An encoder beside the robot's steering pivot has to follow it at 1:1, endlessly in both directions. Design the gear on the pivot.

Datum: the shoulder on the spindle where the gear rests. Above it the spindle is 12 mm across, with a flat 5.2 mm from the axis, up to 27 mm. A clamping nut ends 1 mm below the shoulder, and a plate hangs 32 mm above it. The posts of that plate come within 30.8 mm of the axis. On one of the robot's two links, rails also run past on both sides, 30 mm from the axis and from 7 to 27 mm above the shoulder.

The mating gear is on the encoder, 52.5 mm away: module 1.5, 20 degree pressure angle, teeth from 8 to 24 mm high. It turns only the encoder's own shaft, so the torque is negligible, but play shows up in the reading. It runs dry, indoors. Four a year.

At 1:1 and 52.5 mm between centres, module 1.5 gives 52.5 / 1.5 = 35 teeth. The tips reach 27.75 mm, about 3 mm inside the posts and 2.25 mm inside the rails.

With almost no torque, printed PETG is strong enough and runs dry. Printed flanks vary, so the pair needs some play to avoid binding: 0.3 mm at the pitch circle, or 0.3 / 26.25 = 0.65 degrees in the reading. That is the price of printing over cutting.

The 16 mm wide teeth match the mate's height. Below them a 44 mm hub, 8 mm tall, holds the set screw, so that no tooth is drilled. The D-shaped bore has 0.1 mm of play and carries the gear round. An M3 x 12 screw in a metal insert presses on the flat and takes up that play. The gear is printed with its teeth on the bed, the hub upward, and needs no supports.

The part in CadQuery (millimetres):

```python
"""Steering gear."""

import math
import cadquery as cq

CLEAR = {3: 3.4, 4: 4.5, 5: 5.5}
INSERT_L = {3: 4, 4: 6}
MODULE, TEETH, PRESSURE_ANGLE, BACKLASH = 1.5, 35, 20, 0.3
GEAR_HUB_D = 44
GEAR_HUB_H = 8
GEAR_W = 16
GEAR_SEAT_D = 12
GEAR_FLAT = 5.2


def polar(r, angle):
    return r * math.cos(math.radians(angle)), r * math.sin(math.radians(angle))


SIDES = (-1, 1)


def gear_outline(plane):
    """Involute teeth, the first one on +x."""
    pitch = MODULE * TEETH / 2
    base, root, tip = pitch * math.cos(math.radians(PRESSURE_ANGLE)), pitch - 1.25 * MODULE, pitch + MODULE
    involute = lambda r: math.tan(math.acos(base / r)) - math.acos(base / r)
    half = lambda r: math.degrees((math.pi * MODULE - BACKLASH) / (4 * pitch) + involute(pitch) - involute(max(r, base)))
    radii = root, pitch, tip
    outline = plane
    for k in range(TEETH):
        middle = 360 * k / TEETH
        rising, falling = ([polar(r, middle + s * half(r)) for r in radii] for s in SIDES)
        outline = outline.lineTo(*rising[0]) if k else outline.moveTo(*rising[0])
        outline = (
            outline.threePointArc(rising[1], rising[2])
            .lineTo(*falling[2])
            .threePointArc(falling[1], falling[0])
        )
    return outline.close()


GEAR_TOP = GEAR_HUB_H + GEAR_W
STEERING_GEAR_SCREW = GEAR_FLAT + 12, GEAR_HUB_H / 2  # radius of the set screw's outer end, and its height
shaft_d = GEAR_SEAT_D
flat = GEAR_FLAT
screw = STEERING_GEAR_SCREW

gear = gear_outline(cq.Workplane("XY").workplane(offset=GEAR_HUB_H)).extrude(GEAR_W)
hub = cq.Workplane("XY").circle(GEAR_HUB_D / 2).extrude(GEAR_HUB_H)

bore_r, bore_flat = shaft_d / 2 + 0.1, flat + 0.1
half_chord = math.sqrt(bore_r**2 - bore_flat**2)
bore = (
    cq.Workplane("XY")
    .moveTo(bore_flat, half_chord)
    .threePointArc((-bore_r, 0), (bore_flat, -half_chord))
    .close()
    .extrude(GEAR_TOP)
)

outer, z = screw
screw_hole = cq.Workplane("YZ").center(0, z).circle(CLEAR[3] / 2).extrude(outer)
insert_start = outer - INSERT_L[3]
insert_hole = (
    cq.Workplane("YZ")
    .workplane(offset=insert_start)
    .center(0, z)
    .circle(4 / 2)
    .extrude(GEAR_HUB_D / 2 - insert_start)
)

result = gear.union(hub).cut(bore).cut(screw_hole).cut(insert_hole)
```
